This is the grip and frame of a single-use laryngoscope handle. Measure from its lower end face.

- A screw cap enters from below: plug 24.7 mm across and 9 mm long, thread 25.8 mm over its crests, pitch 2 mm, 60° between flanks, crests about 0.5 mm wide. The cap's 28 mm shoulder stops on the lower face.
- A head is bonded in from above with a spigot 24.8 mm across and 12 mm long. Its disc, 28.4 mm across, rests on the upper face, 101 mm up.
- A battery carrier 24.6 mm across slides in between.

The hand wears a wet glove, and the grip should be 25 to 32 mm thick. Lifting with the blade puts up to 5.7 N m of bending on the upper end. We need 200,000 a year, for one use each.

The inside is the same from end to end and the outside only has to give grip, so an extrusion suits: aluminium 6063-T6, sawn to 101 mm, bored to size at both ends, threaded and anodised.

The bore is 25 mm, which leaves 0.2 mm on the diameter for the spigot's glue and 0.4 mm for the carrier. As extruded it can come out some 0.25 mm tight, and then the 24.8 mm spigot won't go in. So the lathe that cuts the thread first opens both ends to between 25.0 and 25.1 mm, 13 mm deep. Between them, even 24.75 mm lets the carrier through. A bore can come out as much too wide, at 25.25 mm, and boring can't mend that, but it may stay: a gap-filling epoxy takes up the 0.45 mm round the spigot, and the cap's thread still overlaps the tube's by 0.27 mm a side, instead of 0.4 mm. Fifty flutes, 0.3 mm deep, run the whole length, so they come free with the section and hold a wet glove. Their crests are rounded.

The thread sets the wall. Its groove goes out to 26 mm, 0.1 mm clear of the cap's crests all round. With 28 mm outside, 1.2 mm of metal stands under the flutes and 0.7 mm where groove and flute meet. Bending hardly counts: 5,700 N mm over a section modulus of about 620 mm³ is 9 MPa. The groove runs 10 mm up, past the end of the plug. Chamfers of 0.3 mm at the ends lead the spigot and cap in.

The part in CadQuery (millimetres):

```python
"""Tube."""

from math import radians, tan
import cadquery as cq

TUBE_D, TUBE_L = 28, 101
FLUTES, FLUTE_R, FLUTE_DEPTH, CREST_R = 50, 0.7, 0.3, 0.6
BORE, BORE_CHAMFER = 25, 0.3
THREAD_D, THREAD_PITCH, THREAD_TURNS, THREAD_TIP, THREAD_ANGLE = 26, 2, 5, 0.6, 60  # the tube's flat-rooted thread
PLUG_D = 24.7


def thread(play, first, turns):
    """The thread's ridge, a solid for each turn: the tube's groove, or with play the cap's own."""
    root, crest, flank = PLUG_D / 2 - 0.2, THREAD_D / 2 - play, tan(radians(THREAD_ANGLE / 2))
    tip = THREAD_TIP / 2 + play * (flank - 1)
    base = tip + (crest - root) * flank
    turn = (
        cq.Workplane("XZ")
        .polyline([(root, -base), (crest, -tip), (crest, tip), (root, base)])
        .close()
        .sweep(cq.Wire.makeHelix(THREAD_PITCH, THREAD_PITCH, BORE / 2), isFrenet=True)
        .val()
    )
    return cq.Workplane().newObject(
        [turn.moved(cq.Location((0, 0, n * THREAD_PITCH - play))) for n in range(first, first + turns)]
    )


def tube_section():
    return (
        cq.Sketch()
        .circle(TUBE_D / 2)
        .parray(TUBE_D / 2 + FLUTE_R - FLUTE_DEPTH, 0, 360, FLUTES)
        .circle(FLUTE_R, mode="s")
        .reset()
        .vertices()
        .fillet(CREST_R)
        .reset()
        .circle(BORE / 2, mode="s")
    )


tube = (
    cq.Workplane("XY")
    .placeSketch(tube_section())
    .extrude(TUBE_L)
    .faces("|Z")
    .edges()
    .chamfer(BORE_CHAMFER)
    .cut(thread(0, -1, THREAD_TURNS + 1))
)

result = tube
```
